- Keeps water out under a small plastic cap where a motor's leads come out.
- Datum: middle of the cap, x toward the shaft end, y across, on the motor's flat top.
- Cap: 32 long in x, 37 wide, walls 2. Stops at its two screws hold it 0.8 off the motor; they are 5.4 across, at (3, ±14.5).
- Motor top: wire window, 5 x 18, centred at x = -7.5; earth screw with a 7 mm washer at x = -6, 12.6 off the middle; a small pin hole at x = 10.
- A joint between two housings crosses under the cap at x = -13. A rib in the cap presses down at x = -11.8.
- A rubber grommet rests on the front half.
- Dust and water jets (the motor is IP65); the motor's top reaches about 100 °C.
- Needed: 50,000 a year.

Water could enter at the cap's edge, at the pin hole and along the housing joint. One sheet covers all three: it fills the cap's full 32 x 37 outline and, apart from two holes for the stops, is open only where wires and the earth screw need room.

That opening is 8.5 long and 33.4 wide, centred at x = -6. It clears the 7 mm washer and leaves a strip under each side wall. Behind it 5.75 mm of rubber remains, so the cap's rib presses on solid sheet ahead of the joint. In front, unbroken sheet covers the pin hole and gives the grommet a soft bed.

The material is 1 mm silicone, squeezed to 0.8 by the stops, and good for the heat. Holes of 5.6 keep it clear of them. A steel-rule die cuts the part in one stroke.

The model, in build123d:

```python
"""Cap gasket."""

from build123d import *

EARTH_Z = 88
GASKET_T = 1
WALL = 2
CAP_Z = 82
CAP_L = 32
CAP_W = 37
CAP_SCREW_X = 3
CAP_SCREW_PITCH = 29
CAP_COLLAR_D = 5.4
CAP_OPENING_L = 8.5

with BuildPart() as gasket:
    with BuildSketch():
        RectangleRounded(CAP_L, CAP_W, 0.8)
        with Locations((CAP_Z - EARTH_Z, 0)):
            RectangleRounded(CAP_OPENING_L, CAP_W - 2 * WALL + 0.4, 1, mode=Mode.SUBTRACT)
        with GridLocations(0, CAP_SCREW_PITCH, 1, 2), Locations((CAP_SCREW_X, 0)):
            Circle(CAP_COLLAR_D / 2 + 0.1, mode=Mode.SUBTRACT)
    extrude(amount=GASKET_T)

result = gasket.part
```
